- A fixed track from which a swinging bridge takes 600 A, joined to a winding's lead.
- Radii and angles count from the bridge's axis. Two jaws, 26 mm wide, grip the track from above and below, 16 mm apart, with 75 N. They cover radii from 69.5 to 91.5 mm and swing from 106° to 254°. Spacers between the jaws begin at radius 99 mm.
- Inside, a turning drive bar sweeps out to radius 59 mm.
- Two insulating bars carry the track, their inner faces at radius 195 mm. The one at 74° has one M8 screw at track level. The one at 306° has two, side by side, 22 mm apart. The screws reach 12 mm past the face.
- The lead arrives near the 306° bar and needs two vertical M10 bolts, 32 mm apart.
- Oil at up to 105 °C, with surges: no sharp live edges.
- 300 a year.

Track, supports and terminal are one piece of 16 mm copper, so the current crosses no joint between the jaws and the lead. At 300 a year the blank is plasma cut and then milled to its outline. It is silver plated for the sliding jaws.

The track runs from radius 62 to 82 mm. That clears the drive bar's sweep by 3 mm and leaves the jaws 10.5 mm of flat to grip. Its section of 317 mm² carries 600 / 317 = 1.9 A/mm².

It is an arc, from 57° to 330°, as the bridge never visits the rest of the circle. Both arms lie outside the bridge's swing. The one at 74° only supports, so it is 20 mm wide with one M8 thread. The one at 306° also carries the load current, so it is 40 mm wide. It has two M8 threads in its end and two 11 mm holes for the lead, at radii of 131 and 163 mm.

Threads are 19 mm deep. Top and bottom edges are rounded to 2 mm and inside corners to 7 mm, against discharges. The four upright edges at the arms' outer ends are rounded to 2 mm too. Left square, each would stay sharp over 12 mm, which a live part in this oil may not have.

The model, in FreeCAD:

```python
"""Lower collector arc."""

import math
import FreeCAD as App
import Part
from FreeCAD import Vector

PALM_PITCH = 32
M10_HOLE = 11
LONG_THREAD = 19
BAR_R = 195
NARROW_BAR_W = 40
BAR_SCREW_SIDE = 11
REAR_BAR_ANGLE, TAKE_OFF_ANGLE = 74, -54
BLADE_T = 16  # all that the bridges grip
RAIL_R = (62, 82)
LINK_R = sum(RAIL_R) / 2
BOTH = (1, -1)
ORIGIN, Z_AXIS = Vector(0, 0, 0), Vector(0, 0, 1)


def polar(r, angle):
    return r * math.cos(math.radians(angle)), r * math.sin(math.radians(angle))


def spin(angle):
    return App.Placement(ORIGIN, App.Rotation(Z_AXIS, angle))


def radial(r, angle=0, z=0, side=0):
    """A place whose own z points outward and whose own x points down."""
    return spin(angle) * App.Placement(Vector(r, side, z), App.Rotation(Vector(0, 1, 0), 90))


def ring_screws(angles, z, r=BAR_R):
    return [radial(r, a, z, way * BAR_SCREW_SIDE) for a in angles for way in BOTH]


def bore(part, d, z0, z1, at):
    return part.cut([Part.makeCylinder(d / 2, z1 - z0, Vector(x, y, z0)) for x, y in at])


def drill(part, d, depth, places):
    """Holes from each place inward."""
    hole = Part.makeCylinder(d / 2, depth, Vector(0, 0, -depth))
    return part.cut([hole.transformed(place.toMatrix()) for place in places])


def inside_corners(part, arms):
    """Its upright edges that have more than half a turn of material round them."""
    corners = []
    for angle, width in arms:
        half = math.degrees(math.asin(width / 2 / RAIL_R[1]))
        corners += [Vector(*polar(RAIL_R[1], angle + way * half), 0) for way in BOTH]
    return [e for e in part.Edges if any(e.CenterOfMass.distanceToPoint(c) < 0.01 for c in corners)]


REAR_ARM_HOLE, TAKE_OFF_ARM_HOLES = [radial(BAR_R, REAR_BAR_ANGLE)], ring_screws([TAKE_OFF_ANGLE], 0)
TAKE_OFF_PALM = [polar(BAR_R - k * PALM_PITCH, TAKE_OFF_ANGLE) for k in (1, 2)]


def rail(arc, *arms):
    """A collector arc with arms (angle, width) out to the insulating bars; its edges are rounded against discharges."""
    base = Vector(0, 0, -BLADE_T / 2)
    part = Part.makeCylinder(RAIL_R[1], BLADE_T, base, Z_AXIS, arc[1] - arc[0]).rotated(ORIGIN, Z_AXIS, arc[0])
    part = part.cut(Part.makeCylinder(RAIL_R[0], BLADE_T, base))
    part = part.makeFillet(5, [e for e in part.Edges if abs(e.CenterOfMass.z) < 0.01])
    blocks = []
    for angle, width in arms:
        block = Part.makeBox(BAR_R - LINK_R + 6, width, BLADE_T, Vector(LINK_R - 6, -width / 2, -BLADE_T / 2))
        blocks.append(block.rotated(ORIGIN, Z_AXIS, angle))
    part = part.fuse(blocks).removeSplitter()
    part = part.makeFillet(7, inside_corners(part, arms))
    # top and bottom edges, and the upright ones at the arms' outer ends: no other upright edge has its middle beyond BAR_R
    return part.makeFillet(2, [e for e in part.Edges if abs(abs(e.CenterOfMass.z) - BLADE_T / 2) < 0.01 or e.CenterOfMass.Length > BAR_R])


def make_lower_collector_arc():
    arc = rail((57, 330), (REAR_BAR_ANGLE, 20), (TAKE_OFF_ANGLE, NARROW_BAR_W))
    arc = drill(arc, 8, LONG_THREAD, REAR_ARM_HOLE + TAKE_OFF_ARM_HOLES)
    return bore(arc, M10_HOLE, -BLADE_T / 2, BLADE_T / 2, TAKE_OFF_PALM)  # for the fine winding's lead


result = make_lower_collector_arc()
Part.show(result)
```
